The output shaft of a toy gearbox passes through the lid into a position sensor that must bear no load. This part gives the shaft its bearing in the lid.

Heights from the gearbox floor, mm:
- Lid: ABS, z 18.8 to 20, with a round hole of 8.15.
- Shaft: steel hexagon, 4 across flats, with one corner cut to 1.7 from the axis. The part turns with it and goes on from the lid end.
- Sensor: sits on the lid from z 20; do not touch it.
- Load: up to 48 N at the output gear (z 4.2), whose other bearing is at z 0.6, leaves about 9 N here. Speed is 90°/s at most.
- Light grease, indoors, no service.
- Three per toy, 300,000 a year.

A hexagon runs badly in a round hole, so the bush turns it into an 8 mm journal with 0.15 mm of clearance. Acetal slides well on the ABS lid. The pressure is only 9 N / (8 x 1.0 mm) = 1.1 MPa.

The bore copies the keyed hexagon, 0.05 mm tight across the flats, so the bush stays on without a clip.

It runs from z 17.7 to 19.8. The top ends 0.2 mm below the sensor. The 1.1 mm under the lid adds grip on the shaft without thickening the lid.

A cone at the lower mouth of the bore eases it onto the shaft, and a 0.3 mm chamfer rounds off the same end outside. It is a plain moulding with the keyed bore formed in the mould.

The part in build123d (millimetres):

```python
"""Shaft bush. Pressed on the shaft, it runs in the lid and keeps the load of the gears off the sensor."""

import math
from build123d import *

THIN = 1.2  # thickness of the lid
SHAFT_AF = 4
SHAFT_FLAT, SHAFT_PRESS = 1.7, 0.05  # one corner is milled to this radius, so that each piece goes on one way only; interference across the flats
BOX_DEPTH = 18.8
BOX_TOP = BOX_DEPTH + THIN
BUSH_D, BUSH_Z = 8, (BOX_DEPTH - 1.1, BOX_TOP - 0.2)


def rod(at, d, z0, z1):
    return Solid.make_cylinder(d / 2, abs(z1 - z0), Plane((*at, min(z0, z1))))


def prism(face, z0, z1):
    return Solid.extrude(Pos(0, 0, z0) * face, (0, 0, z1 - z0))


def polygon(points):
    return Face(Wire.make_polygon(points))


def hexagon(across):
    return polygon([Vector(across / math.sqrt(3), 0).rotate(Axis.Z, 60 * k) for k in range(6)])


def keyed(across, flat):
    """A hexagon whose corner on -x is cut off at this distance from the middle."""
    return hexagon(across).split(Plane.YZ.offset(-flat))


def shaft_hole(play):
    """For a keyed shaft, with its flat on -x."""
    return keyed(SHAFT_AF + play, SHAFT_FLAT + play / 2)


def shaft_seat(z0, z1, play=-SHAFT_PRESS):
    return prism(shaft_hole(play), z0, z1)


def lead_in(at, d, mouth, way, size=0.3):
    """The cone that eases a pin into a hole of this diameter, which runs from its mouth this way along z."""
    return Solid.make_cone(d / 2 + size, d / 2 - 0.1, size + 0.1, Plane((*at, mouth), z_dir=(0, 0, way)))


with BuildPart() as bush:
    add(rod((0, 0), BUSH_D, *BUSH_Z))
    chamfer(bush.edges().sort_by(Axis.Z)[0], 0.3)
    add([shaft_seat(*BUSH_Z), lead_in((0, 0), SHAFT_AF, BUSH_Z[0], 1, 0.4)], mode=Mode.SUBTRACT)

result = bush.part
```
